- Carries a refrigerator's hot compressor discharge through a tray of meltwater, to evaporate it, and back to the condenser. There is no drain. About 0.8 L arrives a day.
- Datum: middle of the tray's inner floor; x to the front, y to the right, z up.
- Tray: 209 (x) x 309 mm inside at the floor, rim at z = 48.
- Two brazing sockets on the condensing unit, bore 6.45 mm, 10 mm deep, face rearward at x = 183, z = 128, y = -102 and -125.
- A drain hose, 19 mm outside, stands in the tray at x = -72, y = 0.
- A lagged suction line fills the space above z = 124 wherever y is over -34.
- Propane at up to 20 bar inside; standing water outside.
- 2,000 a year.

Evaporating 0.8 L a day takes 0.8 kg x 2.45 MJ/kg / 86,400 s = 23 W on average, so the tube needs length under water.

- **One piece of soft copper tube, 6.35 x 0.75 mm, on a bender.** It fits the sockets, entering them by 8 mm, and leaves no joint in the water. Hoop stress is 2 MPa x 4.85 / (2 x 0.75) = 6.5 MPa.
- **Four legs at 45 mm pitch** put about 1.14 m in the tray, or 0.023 m² of surface. With bends of 16 mm radius, this pitch leaves 13 mm straight between bends for the bender's clamp.
- **1 mm above the floor.** A day's water stands about 12 mm deep and the tube's top is at 7.4 mm, so it is covered.
- **Over the rim.** Both ends run level from the sockets and drop inside the tray, at y = -102 and -125, clear of the suction line.
- The rear leg passes the hose with 4 mm to spare.

The part in FreeCAD (millimetres):

```python
"""Hot gas loop. The brief's datum, the middle of the tray's inner floor, lies at (-615, 0, 103.52) here; the axes point the same ways."""

import FreeCAD as App
import Part
from FreeCAD import Vector

PLATE = 1.52
CASTOR_H = 80
RAIL_H = 20
BASE = CASTOR_H + RAIL_H
FLOOR = BASE + PLATE
UNIT_X = -217
UNIT_Y = 22
UNIT_D = 430
STUB_Y = 147
DISCHARGE_Y = 124
HOT_Z = 130
TUBE_WALL = 0.75
SOCKET = 8
ELBOW_BEND = 16
STUB_END = UNIT_X - UNIT_D / 2
MOULDED = 2
HOT_TUBE = 6.35
HOT_IN = UNIT_Y - DISCHARGE_Y
HOT_OUT = UNIT_Y - STUB_Y
HOT_X = -535
HOT_PITCH = 45
HOT_PATH = [(STUB_END + SOCKET, HOT_IN, FLOOR + HOT_Z), (HOT_X, HOT_IN, FLOOR + HOT_Z),
            *[(HOT_X - k * HOT_PITCH, y, FLOOR + MOULDED + 1 + HOT_TUBE / 2) for k, y in [(0, HOT_IN), (0, 135), (1, 135), (1, -80), (2, -80), (2, 135), (3, 135), (3, HOT_OUT), (0, HOT_OUT)]],
            (HOT_X, HOT_OUT, FLOOR + HOT_Z), (STUB_END + SOCKET, HOT_OUT, FLOOR + HOT_Z)]
points = [Vector(*p) for p in HOT_PATH]
d = HOT_TUBE
wall = TUBE_WALL
radius = ELBOW_BEND

# centre line: straight runs joined by bends, every corner is square
edges = []
start = points[0]
for before, corner, after in zip(points, points[1:], points[2:]):
    u = (before - corner).normalize()
    v = (after - corner).normalize()
    bend_start = corner + u * radius
    bend_end = corner + v * radius
    bend_mid = corner + (u + v) * radius - (u + v).normalize() * radius
    edges.append(Part.LineSegment(start, bend_start).toShape())
    edges.append(Part.Arc(bend_start, bend_mid, bend_end).toShape())
    start = bend_end
edges.append(Part.LineSegment(start, points[-1]).toShape())
path = Part.Wire(edges)


def rod(r):
    """Solid round bar of radius r along the path."""
    profile = Part.Wire([Part.Circle(points[0], points[1] - points[0], r).toShape()])
    return path.makePipeShell([profile], True, False)


result = rod(d / 2).cut(rod(d / 2 - wall))
Part.show(result)
```
